The tall wall of a spinning bowl needs tying to the arms of the rotor inside it. Design the tie; each rotor has four, so 1,200 a year.

Measure from the rotor's axis and from the level ledge on the arm's end. The ledge reaches out to 218.5 mm radius and has two M6 threads at 210 mm, 23 mm either side of the arm's centreline. Inward it ends at an upright notch wall, hollowed to 90 mm radius, 191 mm out on the centreline and 197 mm out at 31 mm to the side. The bowl's wall has an inside radius of 281 mm, straight up to 38 mm above the ledge, with M4 screws on the centreline at 11 and 27 mm. Above that the opening shrinks to 273 mm radius, and the tie must go in from above with the bowl fitted. At speed it feels about 7,000 times its weight.

An angle does this job, and stock 80 x 40 x 4 mm in 6061-T6 needs only sawing, drilling and a little milling. The piece is 62 mm wide, with a 78 mm foot and a 38 mm upright. The back is milled to 281 mm radius so that it lies on the wall; this leaves 2.3 mm at the upright's edges.

It weighs about 70 g, so at speed it pulls 4.8 kN, or 2.4 kN on each M6 screw. Behind each hole 3.7 mm of foot remains: 2,400 / (2 x 3.7 x 4) = 81 MPa in shear, which the alloy bears.

To pass the opening, the bracket is lowered 8.4 mm inward of its place. The foot's end is then at 194.6 mm, and square corners would hit the notch, which is at 197 mm there. Rounding them at R8 lets them by.

The model, in CadQuery:

```python
"""Bracket. Ties the bowl's wall to an arm. X runs inward from its heel; its back is curved to the wall."""

import cadquery as cq

SHIELD_R = 284
SHIELD_T = 3
WALL_SCREWS_Z = (141, 157)
M4_CLEAR = 4.5
M6_CLEAR = 6.6
LEDGE_Z = 130
LEDGE_SCREW_R = 210
LEDGE_SCREW_Y = 23
BRACKET_W, BRACKET_T, BRACKET_TOP, BRACKET_IN, BRACKET_CORNER = 62, 4, 168, 203, 5
FOOT_CORNER = 8  # clears the notch as the bracket goes in through the bowl's narrower opening
WALL_R = SHIELD_R - SHIELD_T
BRACKET_L, BRACKET_H = WALL_R - BRACKET_IN, BRACKET_TOP - LEDGE_Z
FOOT_HOLES = [(WALL_R - LEDGE_SCREW_R, side * LEDGE_SCREW_Y) for side in (-1, 1)]

upright = (
    cq.Workplane("YZ")
    .rect(BRACKET_W, BRACKET_H, centered=(True, False))
    .extrude(BRACKET_T)
    .edges("|X and >Z")
    .fillet(BRACKET_CORNER)
    .pushPoints([(0, z - LEDGE_Z) for z in WALL_SCREWS_Z])
    .circle(M4_CLEAR / 2)
    .cutBlind(BRACKET_T)
)

foot = (
    cq.Workplane("XY")
    .rect(BRACKET_L, BRACKET_W, centered=(False, True))
    .extrude(BRACKET_T)
    .edges("|Z and >X")
    .fillet(FOOT_CORNER)
    .pushPoints(FOOT_HOLES)
    .circle(M6_CLEAR / 2)
    .cutBlind(BRACKET_T)
)

wall = cq.Workplane("XY").center(WALL_R, 0).circle(WALL_R).extrude(BRACKET_H)

result = upright.union(foot).intersect(wall)
```
